The fixed jaw plate of our crusher needs a seat under its lower end, one per machine, 20 a year. Measure from the front wall's chamber face and from that wall's lower edge.

The jaw plate's back starts 28 mm from the wall and 71.1 mm up. From there its end face rises toward the chamber at 12 degrees. The plate is 1,190 mm wide and 155 mm thick to its tooth roots. Behind it a backing plate, 1,060 mm wide, stands at the same height of 71.1 mm, against the wall.

The jaw plate weighs 25 kN. A wedge at its top presses it down with another 0.40 MN, because the rock lifts it that hard: 1.9 MN x tan 12°, half the nip angle.

Side liners stand 1,200 mm apart. Crushed rock falls past in front of the tooth roots, so keep out of its way.

The seat has to carry the jaw plate and also keep its foot against the wall. A top face that rises 12 degrees toward the chamber does both: the foot can leave its bed only by climbing the slope, against weight and wedge. A downward push alone slides it back only while friction stays below tan 12° = 0.21, so set the plate against its bed before the wedge is drawn up.

I saw the ledge from S355 flat bar and mill the slope along it. The rear 28 mm of the top stays level for the backing plate, and the length of 1,060 mm matches that plate.

The ledge is 127 mm deep, so 99 mm lies under the jaw plate. Pressure is 0.43 MN / (99 x 1,060 mm) = 4 MPa. The front ends about 58 mm behind the tooth roots, out of the falling rock.

The back edges are bevelled 25 mm above and below for a seam to the wall. The load acts about 77 mm out, and bends those two seams with 0.43 MN x 77 mm / 870,000 mm³ = 38 MPa. Without friction, the slope also pushes the ledge off the wall with 0.43 MN x tan 12° = 0.09 MN, 46 mm above the seams' middle. That adds 0.09 MN x 46 mm / 870,000 mm³ = 5 MPa of bending and 0.09 MN / (2 x 25 x 1,060 mm²) = 2 MPa of pull, so the upper seam sees up to 45 MPa, far below the yield of S355. Both seams are dressed flush, since the backing plate stands over the upper one.

CAD program (build123d, mm):

```python
"""Jaw ledge."""

from math import radians, tan
from build123d import *

SIDE_T = 88.9
FOOT_T = SIDE_T
SEAM_BEVEL = 25
BED_W = 1060
DOVETAIL = 15
FIXED_Z = 160
FIXED_LEAN = 3
BACKING_T = 28
LEDGE_W = 127


def outline(corners, plane=Plane.XY):
    """A closed sketch through corners (u, v) or (u, v, radius)."""
    with BuildSketch(plane) as sketch:
        Polygon(*[c[:2] for c in corners], align=None)
        for u, v, radius in (c for c in corners if len(c) == 3):
            fillet(sketch.vertices().sort_by_distance((u, v, 0))[0], radius)
    return sketch.sketch


def side_view(y=0):
    return Plane.XZ.offset(-y)


LEDGE_SLOPE = tan(radians(DOVETAIL - FIXED_LEAN))

height = FIXED_Z - FOOT_T
corners = [(0, 0), (LEDGE_W, 0), (LEDGE_W, height + (LEDGE_W - BACKING_T) * LEDGE_SLOPE), (BACKING_T, height), (0, height)]
with BuildPart() as ledge:
    extrude(outline(corners, side_view()), BED_W / 2, both=True)
    chamfer(ledge.edges().filter_by(Axis.Y).group_by(Axis.X)[0], SEAM_BEVEL)  # for a K seam to the front wall, dressed flush

result = ledge.part
```
